We need the fixed part of the cabinet's left side, around the removable side door. Take y rearward from the cabinet's centre, z up from the bench, and depth outward from the chassis wall. The door fills y −206 to 175.6 and z 33.4 to 184.8. The cover closes what remains, out to y 215, between a base band ending at z 17 and a top band starting at z 185.3. Its outer face lies at depth 13; the bands end at depth 3, and the cover may lap over them.

The wall offers M3 threads at (−161, 25) and (−32, 25), and rubber grommets with 5 mm bores at (183.6, 60) and (183.6, 140), standing 1.8 mm proud. A steel lever reaches out to depth 10.5 in the lower rear corner and rests on the cover. Air must pass at the rear edge. It has to come off from outside, and sees only hands and cleaning cloths. 2,000 a year.

What the door leaves over is an L: an upright 38.6 mm wide at the rear and a strip 15.3 mm high below. Injection moulding in flame-retardant PC-ABS gives that shape, its pegs and its air slots in one shot, and 2,000 a year carries the tool.

The shell is 10 mm deep with 2.5 mm walls, so its inside lies at depth 10.5, where the lever rests. The edges toward the door leave a seam of 0.8 mm.

Two pegs of 5.4 mm grip in the 5 mm grommets and hold the upright without visible screws. The long strip would lift at its front end, so two pads along it reach the chassis wall and take screws, seated 9 mm below the face.

Eight slots, 5 mm wide, open from the rim into the rear edge. Because they are open, the mould's halves can form them without slides. The upper outer edge has a 3 mm radius.

The part in build123d (millimetres):

```python
"""Left cover. x runs to the right from the cabinet's middle: the chassis wall's outer face lies at x = -159.5, and depth counts from there toward -x."""

import math
from functools import cache
from build123d import *

WALL, DRAFT = 2.5, 1  # mouldings
CORNER_R = WALL / 2
UPRIGHT_R = 1.8
SHUT_OFF = 3  # the lean of a notch's sides, along which the mould's halves meet
HALF = 172.5
REAR = 215
BAND_HALF = 162.5
SIDE_Z = (17.3, 184.8)  # lower and upper edge of the cover; at the rear a lobe laps over the base band, down to 13.5
SIDE_FRONT = -206
SEAM_Y, SEAM_Z, SEAM = 176, 33, 0.8  # between the side door and the left cover
SIDE_BLEND = 3
LEFT_SCREWS, LEFT_SCREW_X = [(-161, 25), (-32, 25)], -163.5
LEFT_PEGS = [(183.6, 60), (183.6, 140)]
SOCKET_FLANGE = 1.8
REAR_NOTCH_Z = [23, *[127 + 8.3 * k for k in range(7)]]
CHASSIS_HALF = 159.5
WAYS = {s + a: Vector(*(float(s + "1") * (a == b) for b in "XYZ")) for s in "+-" for a in "XYZ"}


def point(axis, level, u, v):
    return {"X": (level, u, v), "Y": (u, level, v), "Z": (u, v, level)}[axis]


def rect(u0, u1, v0, v1, r=0):
    return [(u0, v0, r), (u1, v0, r), (u1, v1, r), (u0, v1, r)]


def about(u, v, w, h, r=0):
    return rect(u - w / 2, u + w / 2, v - h / 2, v + h / 2, r)


def corners(outline):
    """Each corner with its radius, the directions in and out, and the angle that it turns to the left."""
    spots = [Vector(*c[:2]) for c in outline]
    for k, c in enumerate(outline):
        a, b = (spots[k] - spots[k - 1]).normalized(), (spots[(k + 1) % len(spots)] - spots[k]).normalized()
        yield spots[k], c[2] if len(c) > 2 else 0, a, b, math.atan2(a.cross(b).Z, a.dot(b))


def inset(outline, by):
    """The outline moved inward."""
    hand, moved = math.copysign(1, sum(c[4] for c in corners(outline))), []
    for p, r, a, b, turn in corners(outline):
        q = p + Vector(-a.Y - b.Y, a.X + b.X) * (hand * by / (1 + a.dot(b)))
        moved.append((q.X, q.Y, r and max(r - by * math.copysign(1, turn * hand), 0.2)))
    return moved


def face(axis, level, outline):
    at, runs = lambda p: point(axis, level, p.X, p.Y), []
    for p, r, a, b, turn in corners(outline):
        reach = r * math.tan(abs(turn) / 2)
        runs.append((p - a * reach, p + (b - a).normalized() * r * (1 / math.cos(turn / 2) - 1) if r else None, p + b * reach))
    edges = []
    for (start, middle, end), (onward, _, _) in zip(runs, runs[1:] + runs[:1]):
        if middle is not None:
            edges.append(Edge.make_three_point_arc(at(start), at(middle), at(end)))
        if (onward - end).length > 1e-6:
            edges.append(Edge.make_line(at(end), at(onward)))
    return Face(Wire(edges))


def pad(axis, start, end, *outlines, draft=0, mode=Mode.ADD):
    """Outlines extruded along an axis. Their sizes hold at start; draft narrows them toward end."""
    lean = abs(end - start) * math.tan(math.radians(draft))
    if draft:
        add([Solid.make_loft([face(axis, start, o).outer_wire(), face(axis, end, inset(o, lean)).outer_wire()], ruled=True) for o in outlines], mode=mode)
    else:
        extrude([face(axis, start, o) for o in outlines], amount=end - start, dir=WAYS["+" + axis], mode=mode)


def rounded(outline, r=UPRIGHT_R):
    """The outline with no corner tighter than r."""
    return [(*c[:2], max([r, *c[2:]])) for c in outline]


def edges_at(shape, axis, level):
    return [e for e in shape.edges() if all(abs((e @ t).dot(WAYS["+" + axis]) - level) < 1e-4 for t in (0, 0.3, 0.7))]


def hollow(axis, rim, floor, outline, draft=DRAFT, r=CORNER_R, mode=Mode.SUBTRACT):
    """A pocket whose walls meet its floor in a radius. The outline holds at the rim."""
    with BuildPart() as room:
        pad(axis, rim, floor, outline, draft=draft)
        fillet(edges_at(room, axis, floor), r)
    add(room.part, mode=mode)


def frustum(at, way, d0, d1, length):
    place = Plane(at, z_dir=way)
    return Solid.make_cylinder(d0 / 2, length, place) if d0 == d1 else Solid.make_cone(d0 / 2, d1 / 2, length, place)


def boss(axis, start, end, d, *spots, draft=0, mode=Mode.ADD):
    """Round bosses along an axis, d across at start."""
    way, length = WAYS["+-"[end < start] + axis], abs(end - start)
    add([frustum(point(axis, start, *s), way, d, d - 2 * length * math.tan(math.radians(draft)), length) for s in spots or [(0, 0)]], mode=mode)


def bore(axis, start, end, d, *spots, draft=0):
    boss(axis, start, end, d, *spots, draft=draft, mode=Mode.SUBTRACT)


def lean(length, draft=DRAFT):
    return length * math.tan(math.radians(draft))


NOTCH_REACH = 5  # a notch is cut this far to either side of its wall's outer face


def notch(u, w, rim, root, draft=1.5, r=0):
    """A notch that opens from its root toward the rim of a wall."""
    flare = lean(abs(rim - root), draft)
    return [(u - w / 2, root, r), (u + w / 2, root, r), (u + w / 2 + flare, rim, 0), (u - w / 2 - flare, rim, 0)]


def across(level):
    return level - NOTCH_REACH, level + NOTCH_REACH


SIDE_LOBE = [(REAR - 15, SIDE_Z[0]), (REAR - 15, 13.5, 3), (REAR, 13.5, 6)]
RIGHT_SIDE = [(SIDE_FRONT, SIDE_Z[0], 1.5), *SIDE_LOBE, (REAR, SIDE_Z[1]), (SIDE_FRONT, SIDE_Z[1])]
LEFT_SIDE = [*RIGHT_SIDE[:-1], (SEAM_Y + SEAM / 2, SIDE_Z[1]), (SEAM_Y + SEAM / 2, SEAM_Z - SEAM / 2), (SIDE_FRONT, SEAM_Z - SEAM / 2, 1.5)]


def side_shape(hand, outline):
    with BuildPart() as skin:
        pad("X", hand * BAND_HALF, hand * HALF, outline, draft=DRAFT)
        fillet(skin.edges().group_by(Axis.X)[-(hand > 0)].sort_by(Axis.Z)[-1], SIDE_BLEND)
        fillet(skin.faces().sort_by(Axis.X)[-(hand > 0)].edges().sort_by(Axis.Z)[:-1], 1)
    return skin.part


@cache
def rear_notches(hand):
    """Air slots in the rear edge of a side cover"""
    with BuildPart() as notches:
        pad("Y", *across(REAR), *[[(hand * x, z) for z, x, _ in notch(level, 5, BAND_HALF - 1, HALF - 4, SHUT_OFF)] for level in REAR_NOTCH_Z])
    return notches.part


def pegs(hand, spots):
    """They plug into grommets in the chassis, so that the cover comes off from outside"""
    shoulder = hand * (CHASSIS_HALF + SOCKET_FLANGE)
    boss("X", hand * (HALF - WALL), shoulder, 6.8, *spots, draft=DRAFT)
    boss("X", shoulder, shoulder - hand * 5.3, 5.4, *spots, draft=0.6)
    bore("X", shoulder - hand * 5.3, hand * (HALF - WALL), 2.6, *spots, draft=0.5)


@cache
def left_skin():
    with BuildPart() as skin:
        add(side_shape(-1, LEFT_SIDE))
        bore("X", -HALF, LEFT_SCREW_X, 6.6, *LEFT_SCREWS, draft=DRAFT)
    return skin.part


inner = -HALF + WALL
with BuildPart() as cover:
    add(left_skin())
    hollow("X", -BAND_HALF, inner, rounded(inset(LEFT_SIDE, WALL)))
    pad("X", inner, -CHASSIS_HALF, *[about(y, z, 11, 12.4, 2) for y, z in LEFT_SCREWS], draft=DRAFT)
    bore("X", -HALF, LEFT_SCREW_X, 6.6, *LEFT_SCREWS, draft=DRAFT)
    bore("X", -HALF, -CHASSIS_HALF, 3.4, *LEFT_SCREWS)
    pegs(-1, LEFT_PEGS)
    add(rear_notches(-1), mode=Mode.SUBTRACT)

result = cover.part
```
